The large sheet-metal front cover of a truck is screwed at its lower edge. Its top must be held to the chassis side plates, one point a side, without a screw head on the visible face. This part belongs to the cover and meets a screw that comes in through the side plate.

Datum: the screw's axis, level and across the truck.

- M5 screw, threaded in the side plate; its end stands 10 mm inside the plate.
- The cover's top is 1.5 mm steel sheet. Its underside is 20.4 mm above the axis and rises towards the rear at 13 degrees.
- The cover weighs about 10 kg. Allow 200 N for someone pulling at it.
- Its height varies by about a millimetre from truck to truck.
- Painted with the cover, 400 a year.

The screw is threaded in the side plate, so it can act as a pin: the lug only needs a hole for its end. It is a flat piece of 3 mm DC01, the cover's own steel, welded under the top. It hangs 5 mm inside the side plate, so the screw's end passes right through and 2 mm beyond.

The hole is an upright slot, 5.5 mm wide and 8.5 mm high, which gives the screw 1.75 mm of play up and down. It takes up the spread in height but holds the cover fore and aft.

The lug is 36 mm wide. Its upper edge is cut at 13 degrees to meet the sloping sheet along its full width, which spreads the pull over the thin metal. The plate ends 12 mm below the axis, which leaves about 8 mm under the slot, and has 8 mm corners. At 200 N the slot's edge sees 200 / (5 x 3) = 13 MPa.

The model, in OpenSCAD:

```openscad
// Cover lug. Hangs under the cover's sloping top, about the screw that pins it.
//
// Drawn lying flat: x to the rear, y up, z along the screw's axis.

$fn = 96;

SKIRT_Y = 33;
SKIRT_T = 5;
COVER_T = 1.5;
COVER_Z = 313;
COVER_TOP = 1022;
COVER_LEAN = 5.4;
COVER_SLOPE = 13;
COVER_Y = SKIRT_Y + SKIRT_T - COVER_T / cos(COVER_LEAN);
COVER_PIN = [255, 1035];
COVER_LUG_T = 3;
CLEAR_M5 = 5.5;

COVER_BROW_Y = COVER_Y + (COVER_TOP - COVER_Z) * tan(COVER_LEAN);

function roof(u) =
    COVER_TOP + (COVER_PIN[0] + u - COVER_BROW_Y) * tan(COVER_SLOPE)
    - COVER_T / cos(COVER_SLOPE) - COVER_PIN[1];

module slot(a, b, width) {
    hull()
        for (p = [a, b])
            translate(p) circle(d = width);
}

module outline(w, bottom, r) {
    hull() {
        for (x = [-w / 2 + r, w / 2 - r])
            translate([x, bottom + r]) circle(r);
        polygon([
            [-w / 2, bottom + r],
            [w / 2, bottom + r],
            [w / 2, roof(w / 2)],
            [-w / 2, roof(-w / 2)]
        ]);
    }
}

linear_extrude(COVER_LUG_T, center = true)
    difference() {
        outline(36, -12, 8);
        slot([0, -1.5], [0, 1.5], CLEAR_M5);
    }
```
